We need the motor pinion for the waist of a welding robot, 200 a year, running in grease at up to 3,000 rpm with 21.5 N m at peak in both directions. Measured from the motor's flange face, the Ø22 shaft has its shoulder at 7 mm and its end at 55 mm, with a 6 mm key and an M6 thread in the end for a Ø30 washer. The pinion drives a case-hardened wheel of 78 teeth, module 2, 20°, whose axis is 104 mm away and whose teeth lie between 36 and 52 mm; the pocket round the pinion is Ø64.

The centre distance fixes the tooth count: 2 × 104 / 2 − 78 = 26, so the tip is Ø56 and clears the pocket by 4 mm.

The peak tooth force is 21.5 / 0.026 = 827 N. Over the wheel's 16 mm that bends the teeth at about 827 / (16 × 2 × 0.35) = 74 MPa. Wear matters more than strength, so the pinion is 16MnCr5, turned, broached, hobbed and case-hardened. The bore is ground afterwards to fit the shaft.

The teeth run from 34 to 56 mm and overlap the wheel on both sides, so small axial errors don't shorten the contact. A Ø38 hub reaches back to the shaft's shoulder. It is smaller than the Ø47 tooth root, so the hob can run out over it, and it leaves 5.2 mm above the keyway. The pinion ends 1 mm beyond the shaft, so the end washer clamps the pinion and not the shaft. The teeth are thinned by 0.08 mm for running play.

The part in CadQuery (millimetres):

```python
"""Waist pinion."""

import math
import cadquery as cq


def polar(radius, angle):
    return radius * math.cos(math.radians(angle)), radius * math.sin(math.radians(angle))


SERVO_PILOT_HIGH, SERVO_SHAFT, SERVO_SHAFT_LONG, SERVO_KEY = 6, 22, 55, 6
J1_MODULE, J1_PINION, J1_THINNING = 2, 26, 0.08
J1_PINION_HUB, J1_PINION_FROM, J1_PINION_TEETH, J1_PINION_TO = 38, SERVO_PILOT_HIGH + 1, 34, SERVO_SHAFT_LONG + 1
CHAMFER = 0.4


def gear_teeth(module, teeth, start, end, thinning):
    """20 degree involute gaps, leaving a tooth on +x."""
    pitch = module * teeth / 2
    base, root, tip = pitch * math.cos(math.radians(20)), pitch - 1.25 * module, pitch + module + 0.2

    def unwound(r):
        a = math.acos(min(base / r, 1))
        return math.degrees(math.tan(a) - a)

    def half_gap(r):
        return 90 / teeth + math.degrees(thinning / 2 / pitch) + unwound(r) - unwound(pitch)

    radii = [base + (tip - base) * k / 4 for k in range(5)]
    right, left = [[polar(r, side * half_gap(r)) for r in radii] for side in (-1, 1)]
    gap = (
        cq.Workplane("XY", origin=(0, 0, start))
        .moveTo(*polar(root, -half_gap(root)))
        .lineTo(*right[0])
        .spline(right[1:], includeCurrent=True)
        .lineTo(*left[-1])
        .spline(left[-2::-1], includeCurrent=True)
        .lineTo(*polar(root, half_gap(root)))
        .close()
        .extrude(end - start)
    )
    gaps = [gap.rotate((0, 0, 0), (0, 0, 1), 360 * (k + 0.5) / teeth).val() for k in range(teeth)]
    return cq.Workplane(obj=cq.Compound.makeCompound(gaps))


hub, bore, tips = J1_PINION_HUB / 2, SERVO_SHAFT / 2, J1_MODULE * (J1_PINION + 2) / 2
blank = (
    cq.Workplane("XZ")
    .polyline([
        (bore + CHAMFER, J1_PINION_FROM),
        (hub - CHAMFER, J1_PINION_FROM),
        (hub, J1_PINION_FROM + CHAMFER),
        (hub, J1_PINION_TEETH),
        (tips, J1_PINION_TEETH),
        (tips, J1_PINION_TO - CHAMFER),
        (tips - CHAMFER, J1_PINION_TO),
        (bore + CHAMFER, J1_PINION_TO),
        (bore, J1_PINION_TO - CHAMFER),
        (bore, J1_PINION_FROM + CHAMFER),
    ])
    .close()
    .revolve(360, (0, 0), (0, 1))
)

# DIN 6885 keyway in a hub on that motor's shaft
key_reach = SERVO_SHAFT / 2 + SERVO_KEY / 2 - 0.2
keyway = (
    cq.Workplane("XY", origin=(0, 0, J1_PINION_FROM))
    .center(key_reach / 2, 0)
    .rect(key_reach, SERVO_KEY)
    .extrude(J1_PINION_TO - J1_PINION_FROM)
)

result = blank.cut(keyway).cut(gear_teeth(J1_MODULE, J1_PINION, J1_PINION_TEETH, J1_PINION_TO, J1_THINNING))
```
